An upright spray pipe stands beside the left frame of a greenhouse vehicle. It is held at two heights, each time by an arm from a frame beam. Design the arm; the year's need is 120.

- The beam is 40 mm square steel tube, running along the vehicle. The arm starts on its outer face, at mid-height.
- The pipe is 16 mm in diameter, with its middle 155 mm out from that face.
- A bought clip holds the pipe. Its M6 screw sits 135 mm out from the face, and its tab lies flat on the arm, 10 mm behind the pipe's middle.
- The screw is driven from the front, with no second spanner.
- A shoot caught on the pipe can pull 50 N along the vehicle at each arm.
- Pesticide spray reaches it all the time.

The pull acts across the arm's thin direction, at the pipe, 155 mm from the weld: 7.8 N m. A flat of 30 x 4 mm has a modulus of 80 mm³ and sees 97 MPa, well within S235. The flat stands on edge, so its broad face takes the clip's tab directly and no fold is needed.

At 30 mm it is narrower than the beam, which leaves 5 mm above and below for the weld. An 8 mm hole at 135 mm locates a weld nut on the back, so the screw needs one tool. The arm ends 12 mm beyond the hole, and its outer corners are rounded to 5 mm, as people and plants pass there.

Laser cutting gives the whole shape. Powder coating follows once the arm is on the frame, with the nut plugged.

CAD program (build123d, mm):

```python
"""Long lance bracket: the arm that holds the spray pipe, drawn lying flat.

x runs out from the beam's outer face, y up from its mid-height, z to the rear from the face that takes the clip's tab.
"""

from build123d import *

LEG_X = 550
LEG_TUBE = (50, 50, 3, 5)
BEAM_TUBE = (40, 40, 1.5, 3)
DECK_TUBE = (30, 30, 1.5, 3)
POST_TUBE = (40, 40, 2, 3)
MAST_TUBE = (35, 35, 3, 5)
WING_TUBE = (30, 30, 1.5, 3)
BASE_TUBE = (20, 20, 1.5, 2.5)
LEG, BEAM, DECK_BAR, POST, MAST, WING, BASE = (t[0] for t in (LEG_TUBE, BEAM_TUBE, DECK_TUBE, POST_TUBE, MAST_TUBE, WING_TUBE, BASE_TUBE))
BEAM_OUT = LEG_X + BEAM / 2
LANCE_X = {-1: 725, 1: 640}
CLIP_REACH = 20
BRACKET_W = 30
BRACKET_T = 4
BRACKET_END = 12
WELD_NUT = {6: (8, 11, 5), 8: (10.5, 14, 6.5)}                          # DIN 929: hole, across flats, height
UP = (0, 0, 1)
RIGHT = (1, 0, 0)
REAR = (0, 1, 0)
BASED = (Align.CENTER, Align.CENTER, Align.MIN)


def at(point, z=UP, x=None):
    """A place whose z (and x) point the given ways."""
    return Location(Plane(origin=point, z_dir=z, x_dir=x or (REAR if abs(Vector(z).X) > 0.9 else RIGHT)))


def rod(point, way, d, length, mode=Mode.ADD):
    with Locations(at(point, way)):
        Cylinder(d / 2, length, align=BASED, mode=mode)


def bore(point, way, d, depth):
    rod(point, way, d, depth, Mode.SUBTRACT)


def clip_hole(side):
    return LANCE_X[side] - CLIP_REACH - BEAM_OUT


side = -1

with BuildPart() as bracket:
    with BuildSketch() as plan:
        Rectangle(clip_hole(side) + BRACKET_END, BRACKET_W, align=(Align.MIN, Align.CENTER))
        fillet(plan.vertices().group_by(Axis.X)[-1], 5)
    extrude(amount=BRACKET_T)
    bore((clip_hole(side), 0, 0), UP, WELD_NUT[6][0], BRACKET_T)

result = bracket.part
```
